Two pumps on a spraying drone draw from one sump through this fitting. It also holds the strainer, which the farmer cleans daily.

Datum: where its axes cross; x points away from the tank.
- Tank: HDPE, 3 mm thick, outer face at x = −54, with an 18 mm hole. The joint must be permanent and tight.
- Pumps: inlet spigots of 17.9 mm enter along ±y to 10 mm from the centre. Each has an O-ring 18 × 2 against its shoulder at y = ±20.
- Strainer: 11.7 mm across, with an M14 plug that seals at x = 37. It passes right through and ends 40 mm beyond the tank's outer face, in the sump.
- Flow: 12 L/min, shared by the pumps.
- Pesticides and fertiliser, at suction pressure.
- 20,000 a year.

A permanent joint to an HDPE tank is best welded, and only the same plastic welds well, so the tee is HDPE. It is injection moulded round four slides, one for each opening.

The stub toward the tank ends in a 26 mm flange for the weld. A short spigot beyond it centres the tee in the 18 mm hole.

The strainer sets the straight bore: 11.9 mm at its narrowest, opening toward the tank for draft. All the liquid passes inside the strainer's 10 mm bore, at 0.0002/0.0000785 = 2.5 m/s.

The pump sockets widen at their mouths to seat the O-rings, where the wall falls to 2.5 mm. Elsewhere it is mostly 3 to 4 mm.

The M14 thread is tapped after moulding, which saves an unscrewing core. Its boss is 22 mm across and leaves 4 mm round the thread, since it is used every day.

The model, in FreeCAD:

```python
"""Suction tee."""

import math
import FreeCAD as App
import Part
from FreeCAD import Vector

SIDES = (-1, 1)  # left, right
SUMP_BACK = -40
PUMP_X = 14
X, Y, Z = Vector(1, 0, 0), Vector(0, 1, 0), Vector(0, 0, 1)


def tan(degrees):
    return math.tan(math.radians(degrees))


TEE_HALF = 20
TEE_STUB = PUMP_X - SUMP_BACK
TEE_BOSS = 37
TEE_GATE = 13.3


def tee_cores():
    """The bores of the two pump sockets, of the stub that is welded into the sump, and of the strainer's port."""
    cores = []
    for side in SIDES:
        step = TEE_HALF - 2.6
        cores.append(Part.makeCone(8.85, 9.05, step, Vector(0, 0, 0), Y * side))
        cores.append(Part.makeCone(10.6, 10.65, 2.6, Y * (side * step), Y * side))
    cores.append(Part.makeCone(5.9, 6.45, TEE_STUB + 5, Vector(0, 0, 0), X * -1))
    cores.append(Part.makeCylinder(14 / 2, TEE_BOSS, Vector(0, 0, 0), X))
    return cores


def tee_moulding():
    body = Part.makeCylinder(26.2 / 2, 2 * TEE_HALF, Vector(0, -TEE_HALF, 0), Y)
    profile = [(0, 0), (9.5, 0), (9.5, TEE_STUB - 3), (13, TEE_STUB - 2.8), (13, TEE_STUB), (8.9, TEE_STUB), (8.8, TEE_STUB + 5), (0, TEE_STUB + 5)]
    points = [Vector(-z, r, 0) for r, z in profile]
    stub = Part.Face(Part.makePolygon(points + points[:1])).revolve(Vector(0, 0, 0), X, 360)
    boss = Part.makeCylinder(22 / 2, TEE_BOSS, Vector(0, 0, 0), X)
    gate = Part.makeCone(5 / 2, 5 / 2 + 1.5 * tan(10), 1.5, Vector(0, 0, TEE_GATE), Z * -1)  # flat for the gate
    part = body.multiFuse([stub, boss, gate]).removeSplitter()
    for core in tee_cores():
        part = part.cut(core)
    return part.removeSplitter()


result = tee_moulding()
Part.show(result)
```
